- Job: carry a C-mount camera on the side port of a microscope, with its sensor in the image plane.
- Datum: the port's outer face and the horizontal light axis; distances run outward.
- Port: 54 mm outside diameter, with a 40 mm bore 10.5 mm deep. One M4 set screw enters radially, 5 mm below the face; its flat tip stops 18.5 mm from the axis when tight.
- The image lies 63.526 mm from the face.
- Camera: female thread 25.4 × 0.794 mm, 5 mm deep; sensor 17.526 mm behind its mounting face; 0.7 kg, centred about 32 mm beyond that face.
- The user must be able to turn the camera to square up the picture, and take it off with one screw.
- Clear passage for light: at least 20 mm.
- Indoors, 5 to 40 °C, wiped with ethanol.
- Quantity: 400 a year.

The length follows from the optics: 63.526 − 17.526 = 46 mm between the port's face and the camera's. Turning gives both faces, the spigot and the thread on one axis. The material is 6061 bar, anodised against ethanol.

A C-mount thread tightens at whatever angle it happens to, so the port end is a round dovetail that can be turned before it is clamped. Its tip is 39.95 mm for the 40 mm bore. Behind the tip a cone of about 45 degrees drops to a 36 mm neck. The set screw bears on this cone and draws the shoulder onto the port. Its flat point, 2.5 mm across, reaches 6.25 mm below the face, so the cone begins 5.75 mm from the shoulder; the point bears on it at 18.5 mm from the axis, 0.5 mm clear of the neck. With a 37 mm neck and a cone that begins at 6.5 mm, the point would miss the cone by 0.25 mm and stop on the neck, where only friction would keep the shoulder on the port; the camera could slip 0.25 mm outward before the cone caught on the screw. The spigot is 10 mm long in a 10.5 mm bore, so the shoulder seats first.

That shoulder is 54 mm across, as wide as the port, and once drawn tight it steadies the camera's moment of 6.9 N × 78 mm = 0.54 N m. The body then narrows to 42 mm.

The male thread is 4 mm long, so it can't bottom in the camera's 5 mm. A 21 mm bore passes the light and leaves 1.6 mm of wall at the thread's relief.

CAD program (build123d, mm):

```python
"""Camera adapter."""

from math import cos, radians, sin
from build123d import *

HALF = 69
REAR = 135
SPECIMEN, PARFOCAL = 360, 45
SELECTOR_Z = 111
CHANGER_Z = 151
NOTCH_X = -22
SPIGOT, PLAY = 10, 0.05  # length of the round dovetails; what comes off a shaft or lens
TENSION_SPAN = (69.35, 76.25)
NOSE_TILT, NOSE_PITCH, NOSE_UNDER, NOSE_TRACK, RMS, RMS_PITCH = 15, 30, -12, 41.5, 20.32, 0.706
TURRET_PITCH = 54
TURRET_TRACK = 79
RIM_Z = 207
ROTOR_TOP = 214
HOLDER_Z = 459
CONDENSER_Z = 433
WHEEL_Y = 34
WHEEL_TRACK = 18
POLARISER_CLICK = (20, 14)
RING_RADIUS = 24
RING_Z = HOLDER_Z + 5
MIDDLE_Z = 341.5
MIDDLE_TOP = 349.5
PILLAR_HALF = 43
HINGE_Y = 176
HINGE_Z = 355
HINGE_GAP = 26
HINGE_BUSH = 41
HEAD_HALF = 45
WINCH_Y, WINCH_Z, WINCH_BOSS = -32, 587, 39.2
HOUSE_HALF = 50
HOUSE_Z = 600
ARM_Z = 212
ARM_TOP = 269
ND_X = (160, 174)
ND_TOP = 255
ND_CLICK = 205
VIEW_LENGTH = 90
SUB = Mode.SUBTRACT
AXES = {"+X": (1, 0, 0), "-X": (-1, 0, 0), "+Y": (0, 1, 0), "-Y": (0, -1, 0), "+Z": (0, 0, 1), "-Z": (0, 0, -1)}


def polar(radius, angle):
    return radius * cos(radians(angle)), radius * sin(radians(angle))


def facing(way, *point):
    """A place at the point whose z axis looks that way."""
    return Location(Plane(point, z_dir=AXES.get(way, way)))


def radial(angle, radius, z):
    return facing((*polar(1, angle), 0), *polar(radius, angle), z)


FLIP = Rot(180, 0, 0)
NOSE = Location((0, 0, SPECIMEN - PARFOCAL), (NOSE_TILT, 0, 0)) * Pos(0, -NOSE_PITCH)
SEATS = [Rot(0, 0, 60 * k) * Pos(0, NOSE_PITCH) * Rot(-NOSE_TILT, 0, 0) for k in range(6)]
TURRET = Pos(0, -TURRET_PITCH)
WINCH = [Location((0, WINCH_Y, WINCH_Z), (0, 0, a)) * Rot(0, 90, 0) for a in (0, 180)]
DIOPTRE_GAP = 2.5
AXLES = [NOSE * Pos(0, 0, NOSE_UNDER - 0.5), TURRET * Pos(0, 0, ROTOR_TOP + 1) * FLIP, Pos(0, WHEEL_Y, CONDENSER_Z) * FLIP]
DETENTS = [NOSE * Pos(NOSE_TRACK, 0, NOSE_UNDER) * FLIP, TURRET * Pos(*polar(TURRET_TRACK, 157.5), RIM_Z),
           Pos(NOTCH_X, 0, SELECTOR_Z + 7), Pos(NOTCH_X, 0, CHANGER_Z) * FLIP, Pos(0, WHEEL_Y + WHEEL_TRACK, CONDENSER_Z - 0.5),
           Pos(*POLARISER_CLICK, 488) * FLIP, *[Pos(x, ND_CLICK, ND_TOP) for x in ND_X]]
CENTRING = [radial(a, RING_RADIUS + 16, RING_Z) for a in (202.5, 337.5)]
STAGE_LOCKS = [facing("-Z", -85, 62, MIDDLE_Z - 16.3), Pos(-143, 45, MIDDLE_TOP + 16.3)]
HINGE_SIDES = [Location((0, HINGE_Y, HINGE_Z), (0, a, 0)) for a in (-90, 90)]
ARC_KNOBS = [facing("-Y", 327, 142, z) for z in (263, 317)]
GUARD_SCREW = facing("+X", 60, -48, 281)
GLANDS, SOCKET = [facing("+X", HOUSE_HALF, 224, HOUSE_Z + 18), facing("-Y", 357, 150, 258)], facing("+Y", -20, REAR, 60)


def thread(male, d, pitch, begin, end, place=Location()):
    """A male thread runs from its shoulder to its tip."""
    ends = [[round(v, 4) for v in (place * Pos(0, 0, z)).position] for z in (begin, end)]
    return {"male": male, "d": d, "pitch": pitch, "from": ends[0], "to": ends[1]}


def detent_thread(place, length):
    return thread(False, 8, 1, 0.5, length, place)


THREADS = {
    "Deck plate": [thread(False, 8, 1, 10, 15, DETENTS[2])],
    "Changer tray": [thread(False, 8, 1, 10, 17, DETENTS[3])],
    "Turret housing": [detent_thread(DETENTS[1], 15), thread(False, 6, 1, 0, -9, AXLES[1])],
    "Nosepiece arm": [detent_thread(DETENTS[0], 26), thread(False, 6, 1, 0, -9, AXLES[0]), thread(False, 4, 0.7, -4, -22, GUARD_SCREW)],
    "Condenser plate": [detent_thread(DETENTS[4], 13.5), thread(False, 6, 1, 0, -13, AXLES[2]), thread(False, 30, 1, CONDENSER_Z + 8.5, CONDENSER_Z + 16)],
    "Condenser front": [thread(False, 30, 1, 414, 420.5)],
    "Condenser neck": [thread(True, 30, 1, 10, 17.4)],
    "Condenser barrel": [thread(True, 30, 1, 0, 6)],
    "Condenser holder": [thread(False, 4, 0.7, -2, -15.5, place) for place in CENTRING],
    "Polariser housing": [thread(False, 8, 1, 0.2, 17, DETENTS[5])],
    "Illuminator arm": [detent_thread(place, ARM_TOP - ND_TOP) for place in DETENTS[6:]],
    "Stage base": [thread(False, 4, 0.7, -3.8, -15.8, STAGE_LOCKS[0])],
    "Stage top": [thread(False, 4, 0.7, -5.8, -15.8, STAGE_LOCKS[1])],
    "Hinge block": [thread(False, 22, 1, HINGE_GAP, PILLAR_HALF - 1.5, side) for side in HINGE_SIDES],
    "Hinge bush": [thread(True, 22, 1, HINGE_GAP, HINGE_BUSH)],
    "Cam hub": [thread(True, 12, 1, 35.5, 26.5)],
    "Mirror cell": [thread(False, 3, 0.5, 5, -1)],
    "Socket section": [thread(False, 16, 1.5, 0, -4, GLANDS[1])],
    "Burner carrier": [thread(False, 4, 0.7, -16.5, -21.5, place) for place in ARC_KNOBS],
    "Lens cell": [thread(False, 4, 0.7, 11, 23, radial(0, 0, 10))],
    "Detent body": [thread(True, 8, 1, 0.5, 14.5)],
    "Axle": [thread(True, 6, 1, 0.1, -7)],
    "Nosepiece disc": [thread(False, RMS, RMS_PITCH, 0, -15.5, seat) for seat in SEATS],  # RMS nosepiece
    "Nosepiece cap": [thread(True, RMS, RMS_PITCH, 0, -4.5)],
    "Focus bush": [thread(True, 16, 1, HALF, 75.8)],
    "Tension ring": [thread(False, 16, 1, *TENSION_SPAN)],
    "Camera adapter": [thread(True, 25.4, 0.794, 46, 50)],  # C-mount male
    "Lamp head": [thread(False, 12, 1, WINCH_BOSS, HEAD_HALF, side) for side in WINCH],
    "Winch bush": [thread(True, 12, 1, HEAD_HALF, 39)],
    "Head body": [thread(False, 20, 1, VIEW_LENGTH - 8, VIEW_LENGTH)],
    "Hinge tube": [thread(True, 20, 1, VIEW_LENGTH, VIEW_LENGTH - 8), thread(False, 12, 1, 149, 159.5)],
    "Hinge cap": [thread(True, 12, 1, 159.5, 151)],
    "Eyepiece seat": [thread(False, 30, 1, 0, -9)],
    "Eyepiece sleeve": [thread(True, 30, 1, 0, -8)],
    "Dioptre ring": [thread(True, 30, 1, DIOPTRE_GAP, -6)],
    "Upper leg": [thread(False, 8, 1.25, 145, 159), thread(False, 6, 1, ARM_Z - 3, ARM_Z - 18)],
    "Lower leg": [thread(True, 8, 1.25, 145, 157), thread(False, 6, 1, 21, 41)],
    "Levelling foot": [thread(True, 6, 1, 9, 33)],
    "Burner clamp": [thread(True, 4, 0.7, 0, -7), thread(False, 4, 0.7, 12, 22)],
    "Anode clamp": [thread(False, 4, 0.7, 12, 22)],
    "Lever knob": [thread(False, 3, 0.5, 0, 6)],
    "Base": [thread(False, 16, 1.5, 0, -14, SOCKET)],
    "Halogen house": [thread(False, 12, 1.5, 0, -4, GLANDS[0])],
}


def turned(*profile, at=(Location(),), mode=Mode.ADD):
    """A profile of (diameter, z) revolved about z."""
    with BuildSketch(Plane.XZ) as section:
        Polygon(*[(d / 2, z) for d, z in profile], align=None)
    add([place * Solid.revolve(section.sketch.face(), 360, Axis.Z) for place in at], mode=mode)


def stepped(z, *steps):
    """The profile of a solid of steps (diameter, up to z)."""
    profile = [(0, z)]
    for d, end in steps:
        profile += [(d, profile[-1][1]), (d, end)]
    return *profile, (0, profile[-1][1])


def holes(places, z, *steps):
    turned(*stepped(z, *steps), at=places, mode=SUB)


def bore(z, *steps):
    holes([Location()], z, *steps)


def dovetail(d, shoulder=0):
    """A round dovetail under the shoulder. An M4 clamp screw, 5 below the shoulder, bears on its cone with a flat point 2.5 across."""
    tip = shoulder - SPIGOT
    turned((0, shoulder), (d - 4, shoulder), (d - 4, tip + 4.25), (d - PLAY, tip + 2.25), (d - PLAY, tip), (0, tip))


def threads(name):
    """The piece's threads at their major diameter; a male one has a relief at its shoulder and a chamfer at its tip."""
    for t in THREADS[name]:
        d, pitch, way = t["d"], t["pitch"], Vector(t["to"]) - Vector(t["from"])
        place, length, core = [Location(Plane(t["from"], z_dir=way))], way.length, d - 1.4 * pitch
        if t["male"]:
            turned((0, 0), (core, 0), (core, 1.6 * pitch), (d, 1.6 * pitch), (d, length - 0.7 * pitch), (core, length), (0, length), at=place)
        else:
            holes(place, 0, (d, length))


with BuildPart() as part:
    turned((0, 0), (54, 0), (54, 18), (42, 24), (42, 46), (0, 46))
    dovetail(40)
    threads("Camera adapter")
    bore(-SPIGOT, (21, 50))

result = part.part
```
